Foot housing of a desktop camera gimbal. Origin: table, on the pan axis; +y is the rear.

- Pan motor, 35 mm across: its turning face points down at z 10.5 and is fixed here. It has a 6.8 × 1 mm spigot, four M2.5 threads on 13.1 (x) × 9.2 mm, and a 2.5 mm locating hole at x 11.
- Its six-wire lead comes down the centre with a 12.8 × 4 mm plug, and must allow 345° of pan.
- The arm's 38.4 mm skirt ends at z 21. Its 9° stop tooth, at +x in mid-travel, reaches down to z 17.3 at radius 18 to 19.4, with flanks leaning 17°. The arm passes over at z 25.2.
- Power board: 1.6 mm thick, top at z 5.5; a horseshoe, with an opening of 17.7 mm radius round the pan axis that runs out to the front 33 mm wide, and is drawn out 1.5 mm to the rear, as the board goes in that much further forward and slides back to bring its inlet 1.2 mm into the rear wall; screws at (-22.8, -3.6), (-20, 15.6), (20.3, -12.3), (12.4, 28.3). Its 14 × 5.4 mm inlet faces rearward at x -8, z 8.2.
- Bottom cover: seats at z 3.1, and is thinned to z 2.1 between its pads and rim; screws at (±19.8, ±27.7), feet at (±28, ±26.5).
- Load: 50 N down. Footprint: 80 × 80 mm.
- 500 a year, indoors.

The motor has to stand low, inside a housing that also holds a board and a moving lead. Powder-printed PA12 gives the well, bosses and lead guide in one piece, without tools. It is built upright, so that the well and collar come out round.

The shell is 71 × 68 mm with 1.8 mm walls. A 36 mm well clears the rotor by 0.5 mm a side. Its 2.5 mm floor takes sunk M2.5 × 4 screws, which enter the rotor 2 mm; a peg fixes its angle. A 14 × 4.2 mm slot passes the plug.

The collar's 39.8 mm bore clears the skirt by 0.7 mm. Inside stands a 6° tooth: 360 - 9 - 6 leaves the 345°. Its flanks lean 17° too, so that the teeth meet face to face.

Under the well, a ring of 16 mm inner radius houses the lead as a flat spiral, and a ribbed gate grips its outer end. Webs over the feet carry the load to the cover.

CAD program (CadQuery, mm):

```python
"""Base shell."""

from math import atan2, cos, degrees, radians, sin, tan
import cadquery as cq

PLAY, RUN_GAP = 0.3, 0.5  # a side, at printed faces that stand still, and that pass each other
LEAD_IN = 0.4
EDGE = 0.4  # broken outer edges of the printed shells
M25_CLEAR = 2.9
M25_HEAD = 4.7
YAW_TRAVEL = 345 / 2
YAW_D, YAW_STACK = 35, 6
PILOT_D = 6.8
LID_Z = 14.3
CASE_T = 1.2
ROTOR_PCD = 16
ROTOR_HOLE_ANGLE = 35
CLOCK_R, CLOCK_D, CLOCK_H = 11, 2.5, 1.6  # a hole in the rotor's face, and the height of the peg that clocks it
ROTOR_SINK = 0.5
YAW_L = YAW_STACK + LID_Z + CASE_T
CAP_TOP = 35
SKIRT_Z = 21
RECESS = 0.5
END_WALL = 2.5
YAW_FACE_Z = CAP_TOP - RECESS - END_WALL - YAW_L
CAP_TOOTH, YAW_LUG_H, YAW_FLANK = 9, 3.7, 17  # yaw stop: degrees wide, height, and a lean of its flanks that friction locks
COLLAR_TOOTH = 360 - 2 * YAW_TRAVEL - CAP_TOOTH  # narrower, as the collar's wall backs it
BASE_W, BASE_D, BASE_H, BASE_R = 71, 68, 20, 8
BASE_WALL = 1.8
BASE_LIFT = 0.5
FEET = [(x, y) for x in (-28, 28) for y in (-26.5, 26.5)]
COLLAR_FOOT_D, COLLAR_TOP_D, COLLAR_H, COLLAR_BORE = 48, 41, 3.6, 39.8
WELL_BORE, WELL_D = YAW_D + 2 * RUN_GAP, 39.4
FLOOR_T = 2.5  # a rotor screw enters 2 mm, and its tip stays 0.9 from the coils
TRACK_Z = SKIRT_Z - YAW_LUG_H - RUN_GAP
COVER_T = 1.6
COVER_PAD_T = 2.6
COVER_BOSS_D = 7
COVER_SCREWS = [(x, y) for x in (-19.8, 19.8) for y in (-27.7, 27.7)]
FENCE_R, FENCE_T, GATE_Y, GATE_WALL = 16, 1.2, (-15, -8.6), 1.6  # a ring under the well houses the yaw lead's spiral, and a gate grips its outer end
SPIRAL_R = 13.4
INLET_X, INLET_Z, INLET_OPENING = -8, BASE_LIFT + 7.7, (16.6, 6.4)
INLET_H = 5.4
POWER_TOP = INLET_Z - INLET_H / 2
POWER_SCREWS = [(-22.8, -3.6), (-20, 15.6), (20.3, -12.3), (12.4, 28.3)]
KEYHOLE_L = 7
WIRE_D = 0.9
LANE = 1
OVERLAP = 1  # how far a feature runs into the wall that carries it, or a cutter into the open


def block(x0, x1, y0, y1, z0, z1):
    """A box between two corners."""
    return cq.Workplane("XY").box(x1 - x0, y1 - y0, z1 - z0, centered=False).translate((x0, y0, z0))


def rod(d, z0, z1, points=((0, 0),)):
    """A cylinder along z at each point."""
    return cq.Workplane("XY", origin=(0, 0, z0)).pushPoints(list(points)).circle(d / 2).extrude(z1 - z0)


def turned(*points):
    """A closed outline of straight lines, its points (radius, z), revolved about z."""
    return cq.Workplane("XZ").polyline(list(points)).close().revolve(360, (0, 0, 0), (0, 1, 0))


def rounded(x0, x1, y0, y1, r, z0, z1):
    """A block with round upright corners."""
    return block(x0, x1, y0, y1, z0, z1).edges("|Z").fillet(r)


def countersink(d, head, z0, z1, sunk=0):
    """The space of a screw that enters upward at z0, for a 90 degree head that lies `sunk` above it."""
    neck = z0 + sunk + (head - d) / 2
    return turned((0, z0), (head / 2, z0), (head / 2, z0 + sunk), (d / 2, neck), (d / 2, z1), (0, z1))


def clock_peg():
    """Stands on a rotor's seat, in the rotor's own frame"""
    r = (CLOCK_D - PLAY) / 2
    return rod(2 * r, -1, CLOCK_H, [(CLOCK_R, 0)]).faces(">Z").edges().chamfer(LEAD_IN)


def stop_tooth():
    """The standing tooth of the yaw stop, on +x and widest at its root; the well and the collar bound it."""
    middle = SKIRT_Z - (YAW_LUG_H + RUN_GAP) / 2
    tip, root = middle + (YAW_LUG_H - RUN_GAP) / 2, middle - (YAW_LUG_H + RUN_GAP)
    half, lean = radians(COLLAR_TOOTH) / 2, tan(radians(YAW_FLANK))
    outlines = []
    for x in (WELL_BORE / 2 - 2, COLLAR_BORE / 2 + 2):
        at_tip, at_root = (x * tan(half) - (z - middle) * lean for z in (tip, root))
        corners = [(x, at_tip, tip), (x, at_root, root), (x, -at_root, root), (x, -at_tip, tip)]
        outlines.append(cq.Wire.makePolygon([cq.Vector(*p) for p in corners], close=True))
    return cq.Workplane(obj=cq.Solid.makeLoft(outlines, True))


inner_w, inner_d, roof = BASE_W - 2 * BASE_WALL, BASE_D - 2 * BASE_WALL, BASE_H - BASE_WALL
floor, top, tooth, peg = YAW_FACE_Z - FLOOR_T, BASE_H + COLLAR_H, stop_tooth(), clock_peg()
ledge, fence_z, lead = BASE_LIFT + COVER_PAD_T, BASE_LIFT + COVER_T + RUN_GAP, (LANE + WIRE_D) / 2

shell = (
    rounded(-BASE_W / 2, BASE_W / 2, -BASE_D / 2, BASE_D / 2, BASE_R, BASE_LIFT, BASE_H)
    .faces("|Z").edges().chamfer(EDGE)
    .cut(rounded(-inner_w / 2, inner_w / 2, -inner_d / 2, inner_d / 2, BASE_R - BASE_WALL, 0, roof))
)
rim = shell.faces("<Z").val().innerWires()[0].Edges()
shell = shell.newObject(rim).chamfer(LEAD_IN)

# collar, and the well under it in which the yaw rotor stands
shell = shell.union(
    turned((0, floor), (WELL_D / 2 - 1, floor), (WELL_D / 2, floor + 1), (WELL_D / 2, TRACK_Z - 3), (WELL_D / 2 + 3, TRACK_Z),
           (WELL_D / 2 + 3, BASE_H), (COLLAR_FOOT_D / 2, BASE_H), (COLLAR_TOP_D / 2, top), (0, top))
).cut(rod(WELL_BORE, YAW_FACE_Z, top + OVERLAP))

# yaw stop, left standing in the track
track = turned(
    (WELL_BORE / 2 - OVERLAP, TRACK_Z - LEAD_IN - OVERLAP), (WELL_BORE / 2 + LEAD_IN, TRACK_Z), (COLLAR_BORE / 2, TRACK_Z),
    (COLLAR_BORE / 2, top - PLAY), (COLLAR_BORE / 2 + PLAY + OVERLAP, top + OVERLAP), (WELL_BORE / 2 - OVERLAP, top + OVERLAP)
)
shell = shell.cut(track.cut(tooth.rotate((0, 0, 0), (0, 0, 1), 180)))

# the rotor's pilot, peg and screws, and a keyhole that passes the lead's plug
shell = (
    shell.cut(rod(PILOT_D + 0.4, floor - OVERLAP, YAW_FACE_Z + OVERLAP))
    .cut(rounded(-2.1, 2.1, -KEYHOLE_L, KEYHOLE_L, 1, floor - OVERLAP, YAW_FACE_Z + OVERLAP))
    .union(peg.translate((0, 0, YAW_FACE_Z)))
)
hole_x, hole_y = ROTOR_PCD / 2 * cos(radians(ROTOR_HOLE_ANGLE)), ROTOR_PCD / 2 * sin(radians(ROTOR_HOLE_ANGLE))
screw = countersink(M25_CLEAR, M25_HEAD, floor, YAW_FACE_Z + OVERLAP, ROTOR_SINK)
for x in (-hole_x, hole_x):
    for y in (-hole_y, hole_y):
        shell = shell.cut(screw.translate((x, y, 0)))

# the ring round the lead's spiral, and its gate, where two ribs bite into the insulation
ribs = [(SPIRAL_R + side * (lead + 0.35), GATE_Y[0] + 2) for side in (-1, 1)]
fence = (
    cq.Workplane("XY", origin=(0, 0, fence_z)).circle(FENCE_R + FENCE_T).circle(FENCE_R).extrude(floor + OVERLAP - fence_z)
    .union(rounded(SPIRAL_R - lead - GATE_WALL, SPIRAL_R + lead + GATE_WALL, *GATE_Y, 0.8, fence_z, floor + 1.5))
    .cut(rounded(SPIRAL_R - lead, SPIRAL_R + lead, GATE_Y[0] - 1, 0, 0.5, fence_z - OVERLAP, floor))
    .union(rod(1, fence_z + LEAD_IN, floor + OVERLAP, ribs))
)
shell = shell.union(fence)

# bosses for the cover's screws, webbed to the walls, and a ledge over each foot
for x, y in COVER_SCREWS:
    web = block(0, inner_d / 2 - abs(y) + OVERLAP, -1.5, 1.5, ledge, roof + OVERLAP)
    shell = shell.union(web.rotate((0, 0, 0), (0, 0, 1), 90 if y > 0 else -90).translate((x, y, 0)))
for x, y in FEET:
    web = block(2.5, BASE_R - BASE_WALL, -1, 1, ledge, roof + OVERLAP)
    shell = shell.union(web.rotate((0, 0, 0), (0, 0, 1), degrees(atan2(y, x))).translate((x, y, 0)))
shell = (
    shell.union(rod(COVER_BOSS_D, ledge, roof + OVERLAP, COVER_SCREWS))
    .cut(rod(2.3, ledge - OVERLAP, BASE_LIFT + 12, COVER_SCREWS))
)

# bosses for the power board
shell = (
    shell.union(rod(5, POWER_TOP, roof + OVERLAP, POWER_SCREWS))
    .cut(rod(1.7, POWER_TOP - OVERLAP, POWER_TOP + 6.5, POWER_SCREWS))
)
inlet = (
    cq.Workplane("XZ", origin=(INLET_X, BASE_D / 2 + OVERLAP, INLET_Z))
    .rect(*INLET_OPENING).extrude(BASE_WALL + 2 * OVERLAP)
    .edges("|Y").fillet(1)
)
shell = shell.cut(inlet)

result = shell
```
